Cross plate that holds the front roll bearing of an aircraft's camera mount. Datum: the roll axis, z up.
- It stands between two side plates, 2 mm thick, with inner faces 36 mm apart and lower ends at z = −19. Slots for tabs 10 mm wide at z = −8 and z = 22 on each side are cut to suit its thickness.
- Flanged bearing on the axis: 16 mm outside, 5 mm wide, flange 18 x 1 mm on the rear face, set in retaining compound.
- The rolling yoke's upper and lower edges pass 2 mm behind the rear face; at the axis it stands 4 mm behind.
- The camera's overhang presses down on the bearing with 44 N, and with 130 N in a hard landing.
- Made 30 times a year.

130 N on a 16 mm bearing in a 3 mm plate is 130 / 48 = 2.7 MPa. Phenolic laminate is ample, and the piece is a flat routing job.

The seat is 16.1 mm, which leaves 0.05 mm all round for retaining compound. About 10 mm of plate remains at each side of it and 11 mm below. The bearing's 1 mm flange leaves 3 mm to the yoke at the axis.

The plate fills the 36 mm between the sides and starts level with their lower ends. Four tabs, 10 mm wide, reach through to the sides' outer faces. A round cutter can't leave a sharp corner at a tab's root, so a 1.1 mm radius notch beside each tab lets the shoulder sit flat.

It ends at z = 44, with a 25 x 17 mm window in the upper part, where little of the bearing's load passes.

The part in build123d (millimetres):

```python
"""Hanger front. The origin is on the roll axis, in the plate's front face; here x runs across, y up (the brief's z) and z to the rear."""

from build123d import *

PLATE = 2
RELIEF_R = 1.1
HANGER_W = 36
HANGER_FOOT = -19
CROSS_T = 3
CROSS_TAB, CROSS_TABS_Z = 10, (-8, 22)
ROLL_SEAT = 16.1


def reliefs(width):
    """The two notches at the root of a tab that points along y."""
    with BuildSketch() as s:
        with GridLocations(width + 2 * RELIEF_R, 0, 2, 1):
            Circle(RELIEF_R)
    return s.sketch


def cross_plate(top):
    with BuildSketch() as s:
        with Locations((0, HANGER_FOOT)):
            Rectangle(HANGER_W, top - HANGER_FOOT, align=(Align.CENTER, Align.MIN))
        with Locations(*[(0, z) for z in CROSS_TABS_Z]):
            Rectangle(HANGER_W + 2 * PLATE, CROSS_TAB)
        with Locations(*[Pos(side * HANGER_W / 2, z) * Rot(0, 0, 90) for side in (1, -1) for z in CROSS_TABS_Z]):
            add(reliefs(CROSS_TAB), mode=Mode.SUBTRACT)
        Circle(ROLL_SEAT / 2, mode=Mode.SUBTRACT)
    return s.sketch


with BuildPart() as p:
    with BuildSketch():
        add(cross_plate(top=44))
        with Locations((0, 31)):
            RectangleRounded(25, 17, 3, mode=Mode.SUBTRACT)
    extrude(amount=CROSS_T)

result = p.part
```
